A wall lamp hangs on a hidden bracket, screwed to an outlet box. Sizes are from the lamp's centre and the wall's surface. 20,000 a year.

- Box: two No. 8-32 screws, 70 or 89 mm apart. They may lie level, upright or diagonal, up to 10 degrees out; the lamp must still hang level.
- House wires come through the middle.
- Lamp cover: inside diameter 137.6 mm, 18.8 mm deep at its edge. Two M4 screws enter through its rim, left and right, 9 mm from the wall.
- An M4 earth screw is needed, clear of the wires' way.
- Within 60 mm of the centre, stay less than 6 mm from the wall.
- Load: the cover pulls away from the wall with 270 N, shared by the side screws. With the lamp's arm aside, it twists by 17 N m about the wall's normal instead.
- Dry rooms, out of sight.

Levelling on a crooked box decides the shape: a 124 mm disc with four arc slots on each screw circle. The webs between slots are 5 mm wide and lie midway between square and diagonal positions, which leaves at least 14 degrees of turn either way.

Two ears, 14 mm wide and 16 high, rise inside the cover's rim with 0.7 mm to spare at each ear's middle and 0.3 mm at its corners, and are tapped M4 at 9 mm. Each takes 135 N. With the box screws upright this bends the disc across its middle: 135 x 67 = 9,000 N mm on about 79 mm³, or 114 MPa. That is if the whole width shares the load, but only the four webs join the outer ring to the rest. Alone, the ring has 32 mm³ and sees about 280 MPa.

The twist acts along the slots, where only the box screws' friction holds the disc. Two 5 mm holes, 54 mm from the centre, therefore take wall anchors, which bear 17,000 / 108 = 157 N each.

The material is 2.5 mm galvanised steel, which needs no paint. For the outer ring's sake its yield point must be at least 300 MPa, as in HX300LAD; plain DX51D promises none. At this volume a progressive die cuts and bends it. The inside bend radius is 2 mm, 0.8 of the thickness. The earth screw's thread is tapped in the plain sheet: 2.5 mm holds three full turns of M4, and two are enough for an earth screw. A drawn collar with 4.2 mm of thread would need 42 mm³ of metal, and the 3.3 mm tapping hole gives 21 at most. An M4 x 5 screw, with 1.3 mm of washer and terminal under its head, ends 1.2 mm behind the sheet, in the box's opening. The middle has a 30 mm hole for the wires.

CAD program (CadQuery, mm):

```python
"""Bracket."""

from math import cos, degrees, radians, sin
import cadquery as cq

SCREW_D = 4
SCREW_CLEAR = 4.5
BOX_SPANS = (70, 89)  # screw centres of round and octagon outlet boxes
SIDE_SCREW_X = 9
BRACKET_D, BRACKET_T, BRACKET_HOLE = 124, 2.5, 30
ARCS, ARC_WEB, ARC_SKEW = 4, 5, 22.5  # the webs lie midway between a square box and a diagonal one
EAR_SPAN, EAR_W, EAR_H, EAR_R, EAR_BEND = 136.2, 14, 16, 3, 2
ANCHOR_D = 5
ANCHOR_AT = 54
EARTH_AT = 24
BASE = (True, True, False)


def polar(radius, angle):
    return radius * cos(radians(angle)), radius * sin(radians(angle))


def box_slots():
    """Arc slots for the outlet box's screws, on which the bracket turns until its ears are level."""
    slots = cq.Workplane("XY")
    for span in BOX_SPANS:
        web = degrees((ARC_WEB + SCREW_CLEAR) / (span / 2))
        inner, outer = (span - SCREW_CLEAR) / 2, (span + SCREW_CLEAR) / 2
        for i in range(ARCS):
            start = ARC_SKEW + i * 360 / ARCS + web / 2
            end = ARC_SKEW + (i + 1) * 360 / ARCS - web / 2
            middle = (start + end) / 2
            slots = (
                slots.moveTo(*polar(inner, start))
                .threePointArc(polar(inner, middle), polar(inner, end))
                .tangentArcPoint(polar(outer, end), relative=False)
                .threePointArc(polar(outer, middle), polar(outer, start))
                .tangentArcPoint(polar(inner, start), relative=False)
                .close()
            )
    return slots.extrude(BRACKET_T)


inside = (
    cq.Workplane("XY", origin=(0, 0, BRACKET_T))
    .box(EAR_SPAN - 2 * BRACKET_T, EAR_W, EAR_H, centered=BASE)
    .edges("|Y and <Z")
    .fillet(EAR_BEND)
)
bracket = (
    cq.Workplane("XY")
    .box(EAR_SPAN, EAR_W, EAR_H, centered=BASE)
    .edges("|Y and <Z")
    .fillet(EAR_BEND + BRACKET_T)
    .cut(inside)
    .edges("|X and >Z")
    .fillet(EAR_R)
    .union(cq.Workplane("XY").circle(BRACKET_D / 2).extrude(BRACKET_T))
    .edges("|Z")
    .filter(lambda e: abs(e.Center().x) < BRACKET_D / 2 - 0.1)
    .fillet(EAR_BEND)
)

bracket = (
    bracket.cut(cq.Workplane("XY").circle(BRACKET_HOLE / 2).extrude(BRACKET_T))
    .cut(box_slots())
    .cut(
        cq.Workplane("XY")
        .pushPoints([polar(ANCHOR_AT, 45), polar(ANCHOR_AT, 225)])
        .circle(ANCHOR_D / 2)
        .extrude(BRACKET_T)
    )
    .cut(
        cq.Workplane("YZ")
        .center(0, SIDE_SCREW_X)
        .circle(SCREW_D / 2)
        .extrude(EAR_SPAN, both=True)
    )
)

# the earth screw's thread, in the plain sheet
bracket = bracket.cut(
    cq.Workplane("XY", origin=(EARTH_AT, 0, 0)).circle(SCREW_D / 2).extrude(BRACKET_T)
)

result = bracket
```
